Between a spindle's barrel and rear housing, both bored 98 mm, this part guides the rear bearings' steel carrier (71.985 mm across), which slides with heat but at most 0.3 mm forward, round a 40 mm shaft. From the barrel's end, the carrier reaches 16 mm ahead and 26 mm behind, pushed rearward by six 8 mm springs (63 mm circle from 0°, 11.5 mm long, 435 N together) and keyed by a 3 mm pin at 30°; the housing starts 8 mm behind, a cylinder 30 mm behind, on three M5 screws (85 mm circle from 110°). Five 5 mm water and air passages (109 mm circle; 50, 90, 208, 326, 356°) and six M5 screws (108 mm circle from 10°) cross the joint, with leads at 180° and 199°, an M4 earth screw at 141° (85 mm circle); all 600 a year must pass a 120 mm bore.

The carrier has only 0.015 mm of play, so the support must grow with it. An aluminium one, 20 K warmer, would open by another 72 × 0.0000115 × 20 = 0.017 mm. Stainless steel 420 stays close to the carrier, hardens for the slideway and stands the water. The part is turned from hollow bar, and slideway, spigot and flange are ground in one holding.

- **Slideway:** 72 mm bore with a tapered mouth that lets the carrier's O-rings in uncut.
- **Floor:** 13.7 mm thick. Its 11.2 mm spring pockets leave 0.3 mm between floor and carrier, which limits the travel.
- **Rim:** 119.7 mm across and 8 mm thick, trapped between barrel and housing. It passes the 120 mm bore and carries the passages, each with an O-ring pocket on both faces.
- **Spigot:** 97.99 mm, 0.01 mm under the barrel's bore, so it centres the bearings.
- **Lead holes:** 9 mm, with 2 mm of wall to the slideway and 1.2 mm at its mouth.

The model, in CadQuery:

```python
"""Rear support. Hardened slideway for the bearing carrier."""

import math
import cadquery as cq


def spaced(count, first=0):
    return [first + 360 * k / count for k in range(count)]


def polar(circle, angle):
    return (circle / 2 * math.cos(math.radians(angle)), circle / 2 * math.sin(math.radians(angle)))


M4 = (4, 0.7)
M5 = (5, 0.8)
M5_CORE = 4.2
M5_CLEAR = 5.5
EDGE = 0.3
SEAT = 0.01
RUN = 0.1
SEAL_POCKET_D, SEAL_POCKET_L = 8, 0.75  # squeezes the 6 x 1 rings between the housings by 25%
SEAL_LEAD, SEAL_LEAD_L = 1.6, 3  # a 15 degree mouth where an O-ring enters a bore
BARREL_D = 120
HOUSING_D = BARREL_D - 0.3  # ring and rear housing pass the headstock's bore ahead of the barrel
RING_AT = 348
HOUSING_AT = 356
WATER_IN = 208
WATER_OUT = 50
SEAL_AIR = 90
POWER = 170
BARREL_BORE = 98
WALL_CIRCLE = 108
WAY_CIRCLE = 109
WATER_D = 5
SUPPORT_AT = 318
FLOOR_AT = 331.7
PLATE_AT = 378
SUPPORT_CIRCLE = 85
LEADS = 180
EARTH = 141
THERMISTOR = 199
CARRIER_D = 72
PRELOAD_CIRCLE = 63
POCKET_L = 11.2
DOWEL = 30
DOWEL_DEPTH = 8
OIL_IN = 356
OIL_OUT = 326
ROTOR_BORE = 40
RING_L = HOUSING_AT - RING_AT

HOUSING_SCREWS = spaced(6, 10)
GUIDES = spaced(3, POWER + 60)
LONG_WAYS = [WATER_IN, SEAL_AIR, OIL_IN, OIL_OUT]
REAR_WAYS = [*LONG_WAYS, WATER_OUT]


def drilled(circle, angles, z, d, depth):  # depth < 0: forward
    return (
        cq.Workplane("XY", origin=(0, 0, z))
        .pushPoints([polar(circle, angle) for angle in angles])
        .circle(d / 2)
        .extrude(depth)
    )


start = SUPPORT_AT - RING_AT
floor = FLOOR_AT - RING_AT
end = PLATE_AT - RING_AT

seat_r = (BARREL_BORE - SEAT) / 2
ring_r = HOUSING_D / 2
run_r = (BARREL_BORE - RUN) / 2
rotor_r = (ROTOR_BORE + 2) / 2
carrier_r = CARRIER_D / 2

# half section as (radius, z), with its square edges chamfered
section = [
    (rotor_r + EDGE, start),
    (seat_r - EDGE, start),
    (seat_r, start + EDGE),
    (seat_r, 0),
    (ring_r - EDGE, 0),
    (ring_r, EDGE),
    (ring_r, RING_L - EDGE),
    (ring_r - EDGE, RING_L),
    (run_r, RING_L),
    (run_r, end - EDGE),
    (run_r - EDGE, end),
    (carrier_r + SEAL_LEAD / 2, end),
    (carrier_r, end - SEAL_LEAD_L),
    (carrier_r, floor),
    (rotor_r + EDGE, floor),
    (rotor_r, floor - EDGE),
    (rotor_r, start + EDGE),
]

part = (
    cq.Workplane("XZ")
    .polyline(section)
    .close()
    .revolve(360, (0, 0, 0), (0, 1, 0))
    # front seal pockets
    .cut(drilled(WAY_CIRCLE, REAR_WAYS, 0, SEAL_POCKET_D, SEAL_POCKET_L))
    # rear seal pockets
    .cut(drilled(WAY_CIRCLE, REAR_WAYS, RING_L, SEAL_POCKET_D, -SEAL_POCKET_L))
    # water and air ways
    .cut(drilled(WAY_CIRCLE, REAR_WAYS, 0, WATER_D, RING_L + 1))
    # screw holes
    .cut(drilled(WALL_CIRCLE, HOUSING_SCREWS, 0, M5_CLEAR, RING_L + 1))
    # lead holes
    .cut(drilled(SUPPORT_CIRCLE, [LEADS, THERMISTOR], start, 9, PLATE_AT - SUPPORT_AT + 1))
    # spring pockets
    .cut(drilled(PRELOAD_CIRCLE, spaced(6), floor, 8.4, -POCKET_L))
    # guide threads
    .cut(drilled(SUPPORT_CIRCLE, GUIDES, end, M5_CORE, -14))
    .cut(drilled(SUPPORT_CIRCLE, GUIDES, end, M5[0], -11.5))
    # earth thread
    .cut(drilled(SUPPORT_CIRCLE, [EARTH], end, 3.3, -12))
    .cut(drilled(SUPPORT_CIRCLE, [EARTH], end, M4[0], -9.5))
    # dowel hole
    .cut(drilled(PRELOAD_CIRCLE, [DOWEL], floor, 3, -DOWEL_DEPTH))
)

result = part
```
